Two hinges join the lid of an instrument case to its base. Each is made of two of these leaves, identical, with one turned half round, on a common pin.

- Pin: 3 mm in diameter, 50.6 mm between its heads. Its axis lies level with the joint between lid and base, at most 5 mm off the wall.
- Wall: flat, with three holes for 3 mm rivets in a row 14 mm from the pin's axis, one at the middle of the pin's length and one 17 mm to each side.
- The lid swings through 100 degrees.
- Load: up to 50 N on a hinge, in any direction.
- It is seen and touched, and meets damp hands and light rain.
- 4,000 leaves a year, four to a case.

Because both leaves must be the same piece, the knuckles have to fall into each other's gaps when one leaf is turned round. I divide the 50 mm length into four and give each leaf the first and third places. Each knuckle is 12.3 mm long, which leaves 0.3 mm between neighbours.

The leaf is 1.5 mm mild steel, laser-cut, with its knuckles curled and then nickel-plated. The curl has a 3.1 mm bore and rises outward from the plate, which puts the axis 3.05 mm off the wall. Between the knuckles the plate stops 3.65 mm short of the axis, so the other leaf's knuckles can turn past it. With 50 N on two knuckles, the curl sees 25 x 2.3 = 58 N·mm on a section 12.3 x 1.5 mm, or about 13 MPa, so it will not open.

The plate reaches 22 mm from the axis, which leaves 8 mm beyond the centres of the 3.1 mm rivet holes. Its free corners are R4.

The part in OpenSCAD (millimetres):

```openscad
// Hinge leaf.

$fn = 96;

RIVET_HOLE = 3.1;
LEAF_L = 50;
LEAF_W = 22;
LEAF_T = 1.5;
LEAF_CURL = 255;
LEAF_TIP = 1.6;
LEAF_PLAY = 0.3;
LEAF_BORE = 3.1;
LEAF_R = 4;
KNUCKLE_L = LEAF_L / 4 - 3 * LEAF_PLAY / 4;
KNUCKLES_X = [-LEAF_L / 2, LEAF_PLAY / 2];
LEAF_HOLES = [for (x = [-17, 0, 17]) [x, -14]];
HINGE_Z = LEAF_T + LEAF_BORE / 2;
CURL_STEPS = round($fn * LEAF_CURL / 360);
eps = 0.01;

function curl_point(radius, turn) =
    [radius * cos(turn - 90), HINGE_Z + radius * sin(turn - 90)];

module plate() {
    difference() {
        linear_extrude(LEAF_T)
            hull() {
                for (x = [-1, 1])
                    translate([x * (LEAF_L / 2 - LEAF_R), -LEAF_W + LEAF_R])
                        circle(r = LEAF_R);
                translate([-LEAF_L / 2, -LEAF_W + LEAF_R])
                    square([LEAF_L, LEAF_W - HINGE_Z - 2 * LEAF_PLAY - LEAF_R]);
            }
        for (p = LEAF_HOLES)
            translate([p[0], p[1], -eps])
                cylinder(d = RIVET_HOLE, h = LEAF_T + 2 * eps);
    }
}

module knuckle() {
    tip = LEAF_TIP * [cos(LEAF_CURL), sin(LEAF_CURL)];
    rotate([90, 0, 90])
        linear_extrude(KNUCKLE_L)
            polygon(concat(
                [[-2 * HINGE_Z, 0], [0, 0]],
                [for (i = [1:CURL_STEPS])
                    curl_point(HINGE_Z, LEAF_CURL * i / CURL_STEPS)],
                [curl_point(HINGE_Z, LEAF_CURL) + tip,
                 curl_point(LEAF_BORE / 2, LEAF_CURL) + tip],
                [for (i = [CURL_STEPS:-1:1])
                    curl_point(LEAF_BORE / 2, LEAF_CURL * i / CURL_STEPS)],
                [[0, LEAF_T], [-2 * HINGE_Z, LEAF_T]]
            ));
}

union() {
    plate();
    for (x = KNUCKLES_X)
        translate([x, 0, 0])
            knuckle();
}
```
